This open-sided gearcase swings 24 degrees and carries a robot's left drive wheel, its motor and its gears. From the pivot axis, rearward and up in mm, it holds a wheel bush of 8 × 8 at (48, 12.5), a 24.4 mm motor at (3.5, 28) with two M2.5 threads 8.5 from its axis, and 2 mm gear pins at (14.6, 20.3) and (28.1, 13.8); a spring pulls 8.5 N rearward at (0.5, 46.5), and the frame's roof stops the arm 40 up. From its inner face the motor and a 4 mm pivot pin reach inward, the pin's fixed support ends 20.5 inward, a 65 mm tyre turns from 2 to 20 inward, a drop switch that the motor's bare can presses when the wheel drops begins 25.8 inward, and a lid closes the gears 13.4 outward; the wheel brings 15 N and peaks of 0.5 N m, 100,000 are made a year, and undrafted bores over 10 mm deep must be machined.

Everything that sets the gear centres belongs in one piece, so I mould it in 30 % glass-filled nylon, which keeps a 1.6 mm wall stiff. The wall follows a belt round pivot, axle and motor.

The bush is pressed into a 7.91 mm bore, and the gear pins into 1.98 mm seats. The motor sits in a sleeve 25 mm long. Motor and axle are 47.1 mm apart, so a closed sleeve would pass the tyre with only 47.1 − 32.5 − 13.9 = 0.7 mm; a 12 mm slot opens it on that side.

A barrel reaches 20.2 mm inward for the pivot pin. Its bore is moulded small and then machined to 3.98 mm over 18.8 mm, because a drafted bore would grip the pin at one end only.

A horn with a peg takes the spring's hook, and a block on top meets the frame's roof. Three bosses take the lid's screws.

The part in CadQuery (millimetres):

```python
"""Left arm case. x points rearward, y up and z outward from the inner face; the pivot axis is at (-48, 20)."""

import math
import cadquery as cq

DRAFT, POST_DRAFT = 0.6, 0.8
THIN = 1.6
SMALL_PILOT = 1.75
SMALL_BOSS = 4.4
HEAD = 5.3
DECK = 20  # height of the pivot axis
WHEEL_STAGES = [(0.5, 10, 44), (0.5, 12, 48), (0.7, 13, 44)]
PIN_SEAT = 1.98
TYRE_D = 65
AXLE, PIVOT, WHEEL_MOTOR = (0, TYRE_D / 2), (-48, DECK), (-44.5, 48)
ARM_X = 114
ARM_W = 15
ARM_R = 18.2
ARM_SCREWS = [(-37, 20.5), (-17.5, 49.8), (-50.5, 31)]
BARREL_D, BARREL_X = 10.4, (76, 93.5, 93.8)  # the frame's barrel from, to; the arm's from
SLEEVE_D, SLEEVE_X, SLEEVE_SLOT = 27.8, 89, 12  # round the motor; it is open toward the tyre, and ends short of the drop switch
LANE_TOP = 60
SPRING_Z = 66.5
SPRING_Y = (-44.5, 27)
HORN_D = 6
HORN_W = 5.5
HOOK_PEG_END = 8.5
MOTOR_370 = (24.4, 30.8, 6.4, 2, 6, 8.5)
MOTOR_SEAT = 1.4


def polar(r, angle, centre=(0, 0)):
    return centre[0] + r * math.cos(math.radians(angle)), centre[1] + r * math.sin(math.radians(angle))


def bearing(a, b):
    return math.degrees(math.atan2(b[1] - a[1], b[0] - a[0]))


def centres(stage):
    return stage[0] * (stage[1] + stage[2]) / 2


def apex(a, ra, b, rb):
    """The point ra from a and rb from b, on the right of the way from a to b."""
    d = math.dist(a, b)
    return polar(ra, bearing(a, b) - math.degrees(math.acos((ra**2 + d**2 - rb**2) / (2 * ra * d))), a)


HOOK_PEG = (SPRING_Y[0] - HORN_D / 2, SPRING_Z)
GEAR_1 = polar(centres(WHEEL_STAGES[0]), -35, WHEEL_MOTOR)
GEAR_2 = apex(GEAR_1, centres(WHEEL_STAGES[1]), AXLE, centres(WHEEL_STAGES[2]))
WHEEL_MOTOR_SCREWS = [polar(MOTOR_370[5], bearing(WHEEL_MOTOR, GEAR_1) + a, WHEEL_MOTOR) for a in (90, -90)]


def belted(z, *circles):
    """The outline at z of a band round circles (centre, radius), which are listed anticlockwise."""
    ways = [bearing(a, b) - math.degrees(math.acos((ra - rb) / math.dist(a, b))) for (a, ra), (b, rb) in zip(circles, [*circles[1:], circles[0]])]
    band = cq.Workplane(origin=(0, 0, z))
    for k, (centre, r) in enumerate(circles):
        turn = (ways[k] - ways[k - 1]) % 360
        start = polar(r, ways[k - 1], centre)
        band = band.lineTo(*start) if k else band.moveTo(*start)
        band = band.threePointArc(polar(r, ways[k - 1] + turn / 2, centre), polar(r, ways[k], centre))
    return band.close()


def cones(points, d, z0, z1, draft=DRAFT):
    """Cones that have the diameter d at z0 and narrow toward z1; a negative draft widens them."""
    h = abs(z1 - z0)
    end = d / 2 - h * math.tan(math.radians(draft))
    cone = cq.Solid.makeCone(d / 2, end, h, cq.Vector(0, 0, z0), cq.Vector(0, 0, z1 - z0))
    return cq.Workplane().pushPoints(points).eachpoint(lambda loc: cone.moved(loc))


def posts(points, d, tip, root):
    return cones(points, d, tip, root, -POST_DRAFT)


def pins(points, d, z0, z1):
    return cq.Workplane(origin=(0, 0, z0)).pushPoints(points).circle(d / 2).extrude(z1 - z0)


ARM_LID = ARM_W - THIN
PLANES = [(2.4, 5.2), (5.6, 8.6), (9, 13)]  # of the three stages


def arm_plan(z, inset=0):
    return belted(z, (PIVOT, 6 - inset), (AXLE, ARM_R - inset), (WHEEL_MOTOR, 14.5 - inset))


PIVOT_SEAT, PIVOT_SEAT_L = 3.98, 18.8

cup = ARM_LID - 2
mouth = BARREL_X[2] - ARM_X
sleeve_end = SLEEVE_X - ARM_X

# The horn is a band from the hook's peg down into the arm, with a flared foot in front
horn = belted(0, (HOOK_PEG, HORN_D / 2), ((SPRING_Y[0] - 1, 60), 1)).extrude(HORN_W, taper=DRAFT)
foot = (
    cq.Workplane()
    .polyline([
        (HOOK_PEG[0] - 5, 59),
        (HOOK_PEG[0] + 1, 59),
        (HOOK_PEG[0] + 1, SPRING_Z),
        (HOOK_PEG[0] - HORN_D / 2 + 0.16, SPRING_Z + 0.6),
    ])
    .close()
    .extrude(HORN_W, taper=DRAFT)
)
stop = cq.Workplane().center(-5, (51 + LANE_TOP) / 2).rect(4, LANE_TOP - 51).extrude(HORN_W, taper=DRAFT)

case = (
    arm_plan(0)
    .extrude(ARM_LID, taper=DRAFT)
    .union(horn)
    .union(foot)
    .union(stop)
    .union(posts([HOOK_PEG], SMALL_BOSS, HOOK_PEG_END, HORN_W - 0.5))
    .cut(pins([HOOK_PEG], SMALL_PILOT, HOOK_PEG_END, HOOK_PEG_END - 7))
    .cut(arm_plan(ARM_LID, THIN).extrude(THIN - ARM_LID, taper=DRAFT))
)

# Sleeve round the motor, and the pivot's barrel
toward_axle = cq.Plane(
    origin=(*WHEEL_MOTOR, 0),
    xDir=(AXLE[0] - WHEEL_MOTOR[0], AXLE[1] - WHEEL_MOTOR[1], 0),
    normal=(0, 0, 1),
)
slot_end = SLEEVE_D / 2 + 1
slot = (
    cq.Workplane(toward_axle)
    .center((5 + slot_end) / 2, 0)
    .rect(slot_end - 5, SLEEVE_SLOT)
    .extrude(sleeve_end, taper=-DRAFT)
)
case = (
    case.union(cones([WHEEL_MOTOR], SLEEVE_D, 0, sleeve_end))
    .cut(slot)
    .union(pins([GEAR_1, GEAR_2], 4.6, 0, -1))
    .cut(cones([WHEEL_MOTOR], MOTOR_370[0] + 0.2, 0, sleeve_end, -DRAFT))
    .union(cones([PIVOT], BARREL_D, 0, mouth))
)

# Seats of the axle's bush, the gears' pins and the screws
case = (
    case.union(posts([AXLE], 11.4, 8.6, 1))
    .union(posts([GEAR_1], 4.6, PLANES[0][0] - 0.2, 1))
    .union(posts([GEAR_2], 4.2, PLANES[1][0] - 0.2, 1))
    .union(posts(ARM_SCREWS, SMALL_BOSS, cup, 1))
    .cut(pins(ARM_SCREWS, SMALL_PILOT, cup, cup - 8))
    .cut(pins([AXLE], 7.91, 0.6, 9))
    .cut(pins([AXLE], 5, 0, 1))
    .cut(pins([GEAR_1, GEAR_2], PIN_SEAT, 0, 6))
    .cut(pins([WHEEL_MOTOR], MOTOR_370[2] + 0.1, 0, THIN))
    .cut(pins(WHEEL_MOTOR_SCREWS, 2.8, 0, THIN))
    .cut(pins(WHEEL_MOTOR_SCREWS, HEAD, MOTOR_SEAT, THIN))
    .cut(pins([PIVOT], PIVOT_SEAT, mouth, mouth + PIVOT_SEAT_L))
)

result = case
```
